- Holds a cable conduit beside a robot's elbow, where the housing's flank slopes away, about 10 mm behind the pad's plane at the clamp's upper screw and 24 mm at its lower one.
- Datum: midway between two M6 threads, 24 mm apart one above the other, in a machined pad. The pad reaches from x −11 to 19 and from y −20 to 24 mm, seen from outside.
- The conduit's clamp is centred at x 46, y 0. The conduit rises 16 degrees to the right.
- Clamp: two M5 screws 52 mm apart, square to the conduit; feet 16 mm wide and 68 mm long overall.
- Allow 100 N in any direction from the swinging conduit.
- Oil mist, dust. 300 a year.

Pad and clamp can share one plane, so a flat plate does the job without a bend. It is laser-cut from 5 mm S235 and painted.

The worst pull is square to the plate: 100 N × 46 mm = 4.6 N m at the M6 screws. There the plate is 49 mm wide, less two 6.6 mm holes, which gives about 30 MPa. The thickness is set by the clamp's threads: 5 mm gives an M5 screw six turns, so no loose nuts are needed behind the plate. The threads are tapped in a jig.

The two threads lie on a line tilted 16 degrees from upright, so the clamp meets the conduit squarely. The outline widens from the pad to carry both clamp feet, and its corners are rounded by 4 to 8 mm.

CAD program (build123d, mm):

```python
"""Elbow bracket. The origin is the clamp's centre, 46 mm to the right of the brief's datum, on the face that lies on the pad; z points outward.

ELBOW_BRACKET, ELBOW_BRACKET_SCREWS and ELBOW_CLAMP count from the elbow's axis, from which the datum lies at (-172, 204)."""

import math
from functools import cache
from typing import NamedTuple
from build123d import *

STOCK = 3  # cast on wherever a face is machined
LEAD = 0.8  # lead-in on every seat and spigot
PITCH = {3: 0.5, 4: 0.7, 5: 0.8, 6: 1, 8: 1.25, 10: 1.5, 12: 1.75, 16: 2}
CLEAR = {3: 3.4, 4: 4.5, 5: 5.5, 6: 6.6, 8: 9, 10: 11, 12: 13.5, 16: 17.5, 20: 22}
O_CORD, O_SQUEEZED, O_GROOVE = 3, 2.4, 4  # O-rings: cord, as squeezed, width of the groove


def polar(radius, angle, x=0, y=0):
    return x + radius * math.cos(math.radians(angle)), y + radius * math.sin(math.radians(angle))


def circle_of(pcd, count, start=0):
    return [polar(pcd / 2, start + 360 * k / count) for k in range(count)]


def corners_of(half_x, half_y, x=0, y=0):
    return [(x + a * half_x, y + b * half_y) for a, b in ((1, 1), (-1, 1), (-1, -1), (1, -1))]


SADDLE_SPAN = 52
ELBOW_BRACKET, ELBOW_BRACKET_T = [(-186, 178, 4), (-150, 170, 6), (-104, 164, 8), (-126, 246, 8), (-152, 224, 6), (-186, 224, 4)], 5
ELBOW_BRACKET_SCREWS, ELBOW_CLAMP, ELBOW_CLAMP_TILT = [(-172, 216), (-172, 192)], (-126, 204), 16


def top(z, x=0, y=0):
    return Plane((x, y, z), (1, 0, 0), (0, 0, 1))


def on(plane, spot=(0, 0), up=0, spin=0):
    """The plane moved to a spot on it, lifted and spun."""
    return Plane(plane.from_local_coords((*spot, up)), plane.x_dir.rotate(Axis((0, 0, 0), plane.z_dir), spin), plane.z_dir)


def outline(points):
    """A face from corners (x, y), or (x, y, radius) where a corner is rounded."""
    corners, ends, edges = [Vector(*p[:2]) for p in points], [], []
    for k, (corner, point) in enumerate(zip(corners, points)):
        back, ahead = (corners[k - 1] - corner).normalized(), (corners[(k + 1) % len(points)] - corner).normalized()
        radius, half = point[2] if len(point) > 2 else 0, math.acos(max(-1, back.dot(ahead))) / 2
        leg = radius / math.tan(half)
        ends.append((corner + back * leg, corner + (back + ahead).normalized() * (radius / math.sin(half) - radius) if radius else None, corner + ahead * leg))
    for k, (start, middle, end) in enumerate(ends):
        if middle:
            edges.append(Edge.make_three_point_arc(start, middle, end))
        if (ends[(k + 1) % len(ends)][0] - end).length > 1e-6:
            edges.append(Edge.make_line(end, ends[(k + 1) % len(ends)][0]))
    face = Face(Wire(edges))
    return face if face.normal_at().Z > 0 else Face(Wire([edge.reversed() for edge in edges[::-1]]))


def oblong(length, width, radius=0, x=0, y=0):
    return outline([(*corner, radius) for corner in corners_of(length / 2, width / 2, x, y)])


def spun(plane, profile):
    """A profile of (radius, height) revolved about the plane's normal."""
    return plane * Solid.revolve(Plane.XZ * outline(profile), 360, Axis.Z)


def rod(plane, diameter, low, high):
    return Solid.make_cylinder(diameter / 2, high - low, plane.offset(low))


def ring(plane, bore, diameter, low, high, edge=0):
    a, b = bore / 2, diameter / 2
    if not edge:
        return spun(plane, [(a, low), (b, low), (b, high), (a, high)])
    return spun(plane, [(a, low + edge), (a + edge, low), (b - edge, low), (b, low + edge), (b, high - edge), (b - edge, high), (a + edge, high), (a, high - edge)])


def slab(plane, sketch, high, draft=0, edge=0, foot=0):
    """A sketch raised from the plane, with draft, its top edge and its foot edge rounded."""
    solid = Solid.extrude_taper(sketch, (0, 0, high), draft) if draft else Solid.extrude(sketch, (0, 0, high))
    for radius, level in ((edge, high), (foot, 0)):
        if radius:
            solid = solid.fillet(radius, solid.edges().filter_by_position(Axis.Z, level - 0.01, level + 0.01).filter_by(Plane.XY))
    return plane * solid


def cut(*solids):
    add(list(solids), mode=Mode.SUBTRACT)


class Holes(NamedTuple):
    """Drilled, reamed, tapped or counterbored from a face; above: cast metal that the tool meets first."""
    face: Plane
    spots: list
    d: float
    depth: float
    kind: str = "drill"
    through: bool = True
    above: float = 0
    pitch: float = 0
    way: float = 0  # the tap's drill goes on to this depth
    tip: float = 140  # the drill's

    @property
    def lead(self):
        return self.pitch or PITCH[self.d]

    @property
    def drill(self):
        return round(self.d - self.lead + 0.01, 1) if self.kind == "tap" else self.d - 0.2 if self.kind == "ream" else self.d

    @property
    def drilled(self):
        return self.way or self.depth + (0 if self.through else 3 * self.lead if self.kind == "tap" else 2 if self.kind == "ream" else 0)

    def solids(self):
        wide, core, high = self.d / 2, self.drill / 2, self.above + 0.01
        profile = [(0, high), (wide, high), (wide, -self.depth)]
        if self.drilled > self.depth:
            profile += [(core, -self.depth), (core, -self.drilled)]
        point = 0 if self.through or self.kind == "spot" else core / math.tan(math.radians(self.tip / 2))
        return [spun(on(self.face, spot), profile + [(0, -self.drilled - point)]) for spot in self.spots]


class Bore(NamedTuple):
    """A round seat with a lead-in; cast: the hole that the casting brings."""
    face: Plane
    d: float
    depth: float
    cast: float = 0
    lead: float = LEAD
    above: float = 0
    fits: bool = False  # bored to size though it has no lead-in

    def solids(self):
        r = self.d / 2
        mouth = [(r + self.lead, 0.01), (r + self.lead, 0), (r, -self.lead)] if self.lead else [(r, self.above + 0.01)]
        return [spun(self.face, [(0, mouth[0][1]), *mouth, (r, -self.depth), (0, -self.depth)])]


class Facing(NamedTuple):
    """A round face, cleared to the given height; inside it a hole (cast) or a spigot that stays."""
    face: Plane
    d: float
    cast: float = 0
    high: float = STOCK + 1
    spigot: tuple = ()  # diameter, height

    def solids(self):
        if not self.spigot:
            return [rod(self.face, self.d, 0, self.high)]
        r, h = self.spigot[0] / 2, self.spigot[1]
        return [spun(self.face, [(r, 0), (self.d / 2, 0), (self.d / 2, self.high), (0, self.high), (0, h), (r - LEAD, h), (r, h - LEAD)])]


class Patch(NamedTuple):
    """A square-cornered face or pocket, with the cutter's radius in its corners."""
    face: Plane
    length: float
    width: float
    high: float = STOCK + 1
    corner: float = 10

    def solids(self):
        return [slab(self.face, oblong(self.length, self.width, self.corner), self.high)]


class Groove(NamedTuple):
    """Takes an O-ring of this bore in a flat face."""
    face: Plane
    bore: float
    depth: float = O_SQUEEZED

    def solids(self):
        return [ring(self.face, self.bore + O_CORD - O_GROOVE, self.bore + O_CORD + O_GROOVE, -self.depth, 0.01)]


def taps(face, spots, size, depth, through=False, above=0):
    return Holes(face, spots, size, depth, "tap", through, above)


def machine(features):
    """Takes the features off the piece that is being built: faces, then seats, then holes."""
    for kinds in ((Facing, Patch), (Bore,), (Groove, Holes)):
        if solids := [solid for feature in features if isinstance(feature, kinds) for solid in feature.solids()]:
            cut(*solids)


def plate(shape, t, holes=(), windows=(), threads=()):
    """A flat piece: holes are (spots, diameter), threads are Holes."""
    with BuildPart() as part:
        with BuildSketch():
            add(shape)
            for spots, d in holes:
                with Locations(*spots):
                    Circle(d / 2, mode=Mode.SUBTRACT)
            for window in windows:
                add(window, mode=Mode.SUBTRACT)
        extrude(amount=t)
        machine(threads)
    return part.part


def from_clamp(points):
    return [(x - ELBOW_CLAMP[0], y - ELBOW_CLAMP[1], *rest) for x, y, *rest in points]


def elbow_bracket_threads():
    return [taps(top(ELBOW_BRACKET_T), circle_of(SADDLE_SPAN, 2, ELBOW_CLAMP_TILT + 90), 5, ELBOW_BRACKET_T, True)]


@cache
def make_elbow_bracket():
    return plate(outline(from_clamp(ELBOW_BRACKET)), ELBOW_BRACKET_T, [(from_clamp(ELBOW_BRACKET_SCREWS), CLEAR[6])], (), elbow_bracket_threads())


result = make_elbow_bracket()
```
